- This piece backs the sloping top of a dog house's gable wall, on the inside, and holds the ends of the wall boards there.
- Heights are from the ground, distances from the middle of the gable.
- Above: the underside of the roof's framing follows a line that falls at 37.5°, from 733 mm high at 12 mm out to 545 mm high at 258 mm out.
- Inner end: the vertical side of a central upright, 12 mm out.
- Outer end: a corner post whose face is 260 mm out. The wall must pass it freely.
- Below, near the outer end: an 18 mm wide upright, centred 249 mm out.
- Wall boards: 10 mm thick, against its outer face. The shop's standard nail is 25 mm long and is set 0.5 mm deep; no point may show indoors.
- Load: part of the roof's weight, about 50 N in all.
- Need: 12,000 a year.

The load is small, so the nails size this piece. A nail reaches 25.5 mm from the boards' face. With 10 mm of board in front, 18 mm of cedar leaves 2.5 mm over the point. A width of 24 puts a nail on the centre line 12 mm from either edge, enough to avoid splitting.

Both ends are sawn 37.5° off square, so they stand vertical in the wall: one flat against the central upright, the other 2 mm short of the post. The length along the slope is (258 − 12) / cos 37.5° = 310 mm.

The two cuts are parallel, so the same piece turned over fits the other slope. It is planed stock with two saw cuts and no drilling.

CAD program (CadQuery, mm):

```python
"""Rafter, drawn about its own middle: x runs down the slope, y up towards the roof.

Seen from outside, it lies so on the right-hand slope, with the wall boards against z = 0.
"""

from math import cos, radians, tan
import cadquery as cq

WIDTH = 600
PLAY = 2  # between this piece and the corner post
POST = 40
BATTEN = 18
BATTEN_W = 24
INNER_X = WIDTH / 2 - POST - PLAY
PITCH = 37.5

length = (INNER_X - BATTEN_W / 2) / cos(radians(PITCH))
skew = BATTEN_W / 2 * tan(radians(PITCH))  # run of each sawn end over half the width

result = (
    cq.Workplane("XY")
    .polyline(
        [
            (-length / 2 + skew, -BATTEN_W / 2),
            (length / 2 + skew, -BATTEN_W / 2),
            (length / 2 - skew, BATTEN_W / 2),
            (-length / 2 - skew, BATTEN_W / 2),
        ]
    )
    .close()
    .extrude(-BATTEN)
)
```
